The filler cap of a drone's spray tank gets laid on the ground and lost. Keep it on the aircraft.

Datum: top of a lug beside the filler neck, on the axis of its hole for an M3 screw.
- The cap's axis is upright, 62 mm from the datum.
- On the cap's top is a round collar, 18 mm across. Free height on it runs from 29.9 to 32.1 mm above the datum. A 32 mm vent valve, pressed in last, closes the collar's upper end.
- Toward its edge the cap rises to 29.7 mm. Its skirt reaches 57 mm from its own axis, and its lower edge is 5.5 mm above the datum.
- The cap takes over three turns to unscrew and climbs 6 mm a turn. It must turn freely, then be laid clear of the 100 mm neck.
- Spray chemicals, sun, gloved hands.
- 3,000 a year.

The link must bend thousands of times and shrug off chemicals. Polypropylene does both, but the plain grade turns brittle in the sun and would crack at the bend. A strip of 1.5 mm sheet is enough if it is black and UV-stabilised. It is cut on a steel-rule die and bent hot into a U.

The lower leg lies on the lug with a 3.4 mm screw hole. The strip then turns up outside the cap's skirt in a half circle of 15.85 mm outer radius and comes back over the top. Its upper leg runs from 30.2 to 31.7 mm above the lug. That clears the cap's raised edge by 0.5 mm and fits inside the collar's 2.2 mm of free height.

The eye is 19 mm on the 18 mm collar, so the cap spins without winding the strip. The 32 mm valve keeps the eye on. The strip is 14 mm wide and widens to 27 mm at the eye, which leaves 4 mm of material around it.

From screw to eye there are about 121 mm of strip. The U opens as the cap climbs, and the cap can then be laid outside the neck.

The part in build123d (millimetres):

```python
"""Cap tether. The origin is the datum on top of the lug; x points away from the cap, z up."""

import math
from build123d import *

CLEAR_3 = 3.4
SEAL_GAP = 1.6
TANK_TOP = 80
FILLER_TOP = 118
GASKET_GAP = SEAL_GAP
LID_WALL = 2.6
BAND_H = 11
BAND_LUG = 62
TETHER_T = 1.5
TETHER_W = 14
CUT = Mode.SUBTRACT


def corners(points):
    """Each corner of an outline, anticlockwise: place, radius, and the ways to its neighbours."""
    if sum(a[0] * b[1] - b[0] * a[1] for a, b in zip(points, points[1:] + points[:1])) < 0:
        points = points[::-1]
    for before, here, after in zip(points[-1:] + points[:-1], points, points[1:] + points[:1]):
        at = Vector(*here[:2])
        yield at, sum(here[2:]), (Vector(*before[:2]) - at).normalized(), (Vector(*after[:2]) - at).normalized()


def sides(points):
    runs = []
    for at, r, back, on in corners(points):
        half = math.radians(back.get_angle(on)) / 2
        runs.append([at + back * (r / math.tan(half)), at + (back + on).normalized() * (r / math.sin(half) - r), at + on * (r / math.tan(half))] if r else [at])
    edges = []
    for run, following in zip(runs, runs[1:] + runs[:1]):
        edges += [Edge.make_three_point_arc(*run)] if len(run) == 3 else []
        edges += [Edge.make_line(run[-1], following[0])] if (run[-1] - following[0]).length > 1e-6 else []
    return edges


def outline(points, plane=Plane.XY):
    """A sketch through corners (u, v) or (u, v, radius)."""
    return plane.location * Face(Wire(sides(points)))


def oblong(x0, x1, y0, y1, r=0):
    return [(x0, y0, r), (x1, y0, r), (x1, y1, r), (x0, y1, r)]


LID_TOP = GASKET_GAP + LID_WALL
BAND_Z = TANK_TOP + 2.5
TETHER_RISE = FILLER_TOP + LID_TOP + 1.5 - BAND_Z - BAND_H  # from the lower leg's underside to the upper leg's
TETHER_BEND, TETHER_EYE, TETHER_TAIL = 6, (27, 19), 5

r = (TETHER_RISE + TETHER_T) / 2
with BuildPart() as part:
    with BuildSketch(Plane.XZ):
        with Locations((TETHER_BEND, r)):
            Circle(r)
            Circle(r - TETHER_T, mode=CUT)
            Rectangle(r, 2 * r, align=(Align.MAX, Align.CENTER), mode=CUT)
    extrude(amount=TETHER_W / 2, both=True)
    with BuildSketch():
        add(outline(oblong(-TETHER_TAIL, TETHER_BEND, -TETHER_W / 2, TETHER_W / 2)))
        Circle(CLEAR_3 / 2, mode=CUT)
    with BuildSketch(Plane.XY.offset(TETHER_RISE)):
        add(outline(oblong(-BAND_LUG, TETHER_BEND, -TETHER_W / 2, TETHER_W / 2)))
        with Locations((-BAND_LUG, 0)):
            Circle(TETHER_EYE[0] / 2)
            Circle(TETHER_EYE[1] / 2, mode=CUT)
    extrude(amount=TETHER_T)

result = part.part
```
